The nose of an outdoor charging robot, one removable cover that holds its controls.

x from the centre, to the right as seen from the front; z from the floor, y forward from the rear seam.
- Seam: meets a body 600 wide and 660 high, shoulders cut 25 × 35. Lower edge z = 70; foremost point y = 180.
- Inlets and stop bear at y = 138, sheltered from knocks. AC: (−160, 408), flange 78 × 116, barrel 56, M4 on 64 × 102. DC: (160, 413), flange 90 × 90, barrel 68, M4 on 72 × 72. Stop: (0, 422), collar 50, hole 22.5.
- Screen case 156 × 89 and 24 mm start button on a face leaning back 40° from z = 502: 119 and 118 up it, x = −58 and 80.
- Switch, hole 22.5: right side, y = 100, z = 477.
- Surfaces beyond x = ±90 sweep back 11°. Handle sleeves, 12 mm: x = ±247, z = 354.5 and 471.5; they carry the pull.
- M4 skirt screws: z = 86, x = 0, ±120, ±245.
- Sun, rain, fire-retardant. 200 a year.

A shell this large, with soft edges and three recesses, suits vacuum forming at 200 a year: one tool, and all openings cut afterwards. The sheet is flame-retardant ABS, 3 mm as formed outside the pockets, painted white so that the sun neither heats nor ages it much. The handles pull on their own sleeves, so the wall carries little.

The shell must leave its tool forward, so sides and pockets have 3° of draft. Outer edges are rounded 20 mm and the bow's blends 200 mm, which keeps the sheet from thinning at corners.

Each fitting at y = 138 gets its own pocket: 102 × 126 mm for the inlets and 64 × 72 for the stop, with 5 mm rims and 2 mm roots. The pockets are 42 mm deep in the middle and about 28 at the inlets. They stretch the sheet: the stop's has three times the area of its mouth and the inlets' 1.9 times, so 3 mm around them leaves about 1 and 1.6 mm inside. That is too thin under a stop button and plugs that are pushed, so a 2 mm plate of glass-fibre laminate (FR4), as large as the floor and with the same holes, backs each pocket under the fittings' nuts. Elastic polyurethane glue holds it to the whole floor; loose, it would only move back with a fitting that is pushed. Floor and plate come to 3 mm at the stop and 3.6 mm at the inlets; the model has 3 mm of wall throughout. A metal plate would touch the inlets' screws, which can be reached from outside, and would need an earth lead.

Openings have a little room: 157 × 90 for the screen. Sleeves and skirt screws need more. Over 40 °C the ABS moves about 0.8 mm sideways against the steel behind it, and 1.2 mm in height between skirt and upper sleeves; holes of 13 and 4.5 mm would leave 0.5 mm at the sleeves and 0.25 mm at the skirt, so the sheet would buckle or crack there. The sleeves' holes are 14 mm, which leaves 1 mm all round and still lets the 18 mm seals under the handles cover them. With the shell centred on its sleeves, the skirt moves about 1 mm in height and 0.8 mm sideways, 1.3 mm in all, so its holes are 7 mm and leave 1.5 mm. The skirt screws have 12 mm washers under their heads and a nylon patch on their threads, which holds them though they are tightened only lightly, so that the sheet can slide. Back and underside are open, so the shell slides on from the front.

The part in CadQuery (millimetres):

```python
"""Front shell. Here y runs backward: the rear seam lies at y = -270, and the foremost point at y = -450."""

import math
import cadquery as cq

HALF = 300
FRONT = -450
SKIRT, TOP = 70, 660  # lower edge and roof
SEAM, GAP = -270, 1  # where the front shell meets roof and sides; width of all seams
SHOULDER_W, SHOULDER_H, EDGE_R = 25, 35, 20  # chamfer along the roof; radius of all outer edges
BOW_FLAT, BOW_R, SWEEP = 90, 200, 11  # the front in plan: half its flat middle, the blend, the angle of its wings
NOSE_Z, LEAN = 502, 40  # foot of the fascia, and its lean from upright
NOSE_T, NOSE_DRAFT = 3, 3  # wall as formed outside the pockets, and draft
TAPE_GAP = 1
SKIRT_SCREW_X, SKIRT_SCREW_Z = (-245, -120, 0, 120, 245), 86
POCKET_Y, POCKET_DRAFT, POCKET_RIM, POCKET_ROOT = -408, 3, 5, 2  # floor of the three pockets, and their blends; a 2 mm plate is glued behind each floor
INLET_X, INLET_Z, INLET_POCKET = 160, 408, (102, 126, 5)  # the pocket's floor: width, height, corner radius
STOP_Z = 422
STOP_POCKET = (64, 72, 14)
AC_SCREWS = (64, 102)
AC_BARREL = (56, 40)
DC_SCREWS = (72, 72)
DC_BARREL = (68, 52)
DC_RISE = 5
SCREEN_AT = (-58, 119)
SCREEN_CASE = (156, 89, 30)
SCREEN_R = 4
START_AT = (80, 118)
START_BARREL = (24, 34)
PANEL_HOLE = 22.5
SWITCH_Y = -370
SWITCH_Z = 477
HANDLE_X, HANDLE_Z = 247, 413
HANDLE_L = 135
HANDLE_LEG = 18
HANDLE_SLEEVE = (12, 8.4, NOSE_T + TAPE_GAP)
SLEEVE_PLAY, SKIRT_PLAY = 1, 1.5  # all round sleeves and skirt screws, as the sheet moves with heat
CLEAR = {3: 3.4, 4: 4.5, 5: 5.5, 6: 6.6, 8: 9, 10: 11}
SIDES = (-1, 1)


def sin(angle):
    return math.sin(math.radians(angle))


def cos(angle):
    return math.cos(math.radians(angle))


def tan(angle):
    return math.tan(math.radians(angle))


def grid(center, across, along):
    """The four corners of a rectangle about center."""
    return [(center[0] + i * across / 2, center[1] + j * along / 2) for j in SIDES for i in SIDES]


def wing(x, z):
    """A place on the bowed front, with z pointing out of it."""
    angle = math.copysign(SWEEP, x) if abs(x) > BOW_FLAT else 0
    return cq.Plane((x, FRONT + max(abs(x) - BOW_FLAT, 0) * tan(SWEEP), z), (cos(angle), sin(angle), 0), (sin(angle), -cos(angle), 0))


HANDLE_PITCH = HANDLE_L - HANDLE_LEG
SECTION = [(HALF, TOP - SHOULDER_H), (HALF - SHOULDER_W, TOP), (SHOULDER_W - HALF, TOP), (-HALF, TOP - SHOULDER_H)]
FASCIA = cq.Plane((0, FRONT, NOSE_Z), (1, 0, 0), (0, -cos(LEAN), sin(LEAN)))
POCKETS = cq.Plane((0, POCKET_Y, 0), (1, 0, 0), (0, -1, 0))
AC_INLET, DC_INLET, STOP = (-INLET_X, INLET_Z), (INLET_X, INLET_Z + DC_RISE), (0, STOP_Z)
SWITCH = cq.Plane((HALF - (SEAM - SWITCH_Y) * tan(NOSE_DRAFT), SWITCH_Y, SWITCH_Z), (sin(NOSE_DRAFT), cos(NOSE_DRAFT), 0), (cos(NOSE_DRAFT), -sin(NOSE_DRAFT), 0))
HANDLE_SCREWS = [wing(i * HANDLE_X, HANDLE_Z + j * HANDLE_PITCH / 2) for i in SIDES for j in SIDES]
SKIRT_SCREWS = [wing(x, SKIRT_SCREW_Z) for x in SKIRT_SCREW_X]


def bow_line(inset, half_width):
    """The front in plan, moved in by inset, from left to right."""
    flat, y = BOW_FLAT - inset * tan(SWEEP / 2), FRONT + inset
    tip = y + (half_width - flat) * tan(SWEEP)
    return [(-half_width, tip), (-flat, y), (flat, y), (half_width, tip)]


def rounded(width, height, r):
    return cq.Sketch().rect(width, height).vertices().fillet(r)


def pocket(x, z, width, height, r, inset, depth):
    """A pocket as a solid, from its floor outward, moved in by inset."""
    width, height, r = width + 2 * inset, height + 2 * inset, r + inset
    flare = depth * tan(POCKET_DRAFT)
    mouth = rounded(width + 2 * flare, height + 2 * flare, r + flare)
    return (
        cq.Workplane("XZ", origin=(x, POCKET_Y + inset, z))
        .placeSketch(rounded(width, height, r), mouth.moved(cq.Location(cq.Vector(0, 0, depth))))
        .loft()
        .faces(">Y")
        .edges()
        .fillet(POCKET_ROOT + inset)
    )


def nose_skin(inset, low=SKIRT, back=SEAM):
    """The front of the body as one solid with its three pockets, moved in by inset, above low and ahead of back."""
    over = 3 * EDGE_R
    skin = (
        cq.Workplane("XZ", origin=(0, SEAM + over, 0))
        .polyline([(-HALF, SKIRT - 2 * over), (HALF, SKIRT - 2 * over), *SECTION])
        .close()
        .offset2D(over * tan(NOSE_DRAFT) - inset, "intersection")
        .extrude(SEAM + 2 * over - FRONT, taper=NOSE_DRAFT)
    )
    outline = [*bow_line(inset, HALF + over), (HALF + over, 0), (-HALF - over, 0)]
    plan = cq.Sketch().polygon(outline + outline[:1]).vertices("<Y").fillet(BOW_R - inset)
    skin = skin.intersect(cq.Workplane("XY").placeSketch(plan).extrude(TOP + over, both=True))
    skin = skin.cut(cq.Workplane(FASCIA).workplane(offset=-inset).rect(4 * HALF, 4 * HALF).extrude(2 * HALF))

    outer = cq.selectors.BoxSelector((-HALF - over, FRONT - 1, SKIRT), (HALF + over, SEAM, TOP + over))
    blends = cq.selectors.BoxSelector((-2 * BOW_FLAT, FRONT - 1, SKIRT), (2 * BOW_FLAT, SEAM, NOSE_Z - over))
    skin = skin.edges(outer - blends).fillet(EDGE_R - inset)

    for x, z, size in ((-INLET_X, INLET_Z, INLET_POCKET), (0, STOP_Z, STOP_POCKET), (INLET_X, INLET_Z, INLET_POCKET)):
        skin = skin.cut(pocket(x, z, *size, inset, over))
    # the edges where the pockets break through the front
    reach_x, reach_z = INLET_X + INLET_POCKET[0], INLET_POCKET[1] * 0.6
    rims = cq.selectors.BoxSelector(
        (-reach_x, FRONT - 1, INLET_Z - reach_z),
        (reach_x, POCKET_Y - POCKET_RIM, INLET_Z + reach_z),
        boundingbox=True,
    )
    skin = skin.edges(rims).fillet(POCKET_RIM - inset)

    return skin.intersect(
        cq.Workplane("XZ", origin=(0, back, low)).box(3 * HALF, 3 * HALF, 3 * HALF, centered=(True, False, False))
    )


def bores(plane, points, d, depth):
    """Round cutters that go in from the plane."""
    return cq.Workplane(plane).pushPoints(points).circle(d / 2).extrude(-depth)


def make_front_shell():
    shell = nose_skin(0).cut(nose_skin(NOSE_T, SKIRT - GAP, SEAM + GAP))
    shell = shell.cut(
        cq.Workplane(FASCIA)
        .pushPoints([SCREEN_AT])
        .placeSketch(rounded(SCREEN_CASE[0] + GAP, SCREEN_CASE[1] + GAP, SCREEN_R))
        .extrude(2 * NOSE_T, both=True)
    )
    for plane, at, d in (
        (FASCIA, START_AT, START_BARREL[0] + GAP / 2),
        (POCKETS, AC_INLET, AC_BARREL[0] + GAP),
        (POCKETS, DC_INLET, DC_BARREL[0] + GAP),
        (POCKETS, STOP, PANEL_HOLE),
        (SWITCH, (0, 0), PANEL_HOLE),
    ):
        shell = shell.cut(bores(plane, [at], d, 2 * NOSE_T))
    shell = shell.cut(bores(POCKETS, grid(AC_INLET, *AC_SCREWS) + grid(DC_INLET, *DC_SCREWS), CLEAR[4], 1.5 * NOSE_T))
    for plane in SKIRT_SCREWS:
        shell = shell.cut(bores(plane, [(0, 0)], 4 + 2 * SKIRT_PLAY, 1.5 * NOSE_T))  # M4, with washers
    for plane in HANDLE_SCREWS:
        shell = shell.cut(bores(plane, [(0, 0)], HANDLE_SLEEVE[0] + 2 * SLEEVE_PLAY, 2 * NOSE_T))
    return shell


result = make_front_shell()
```
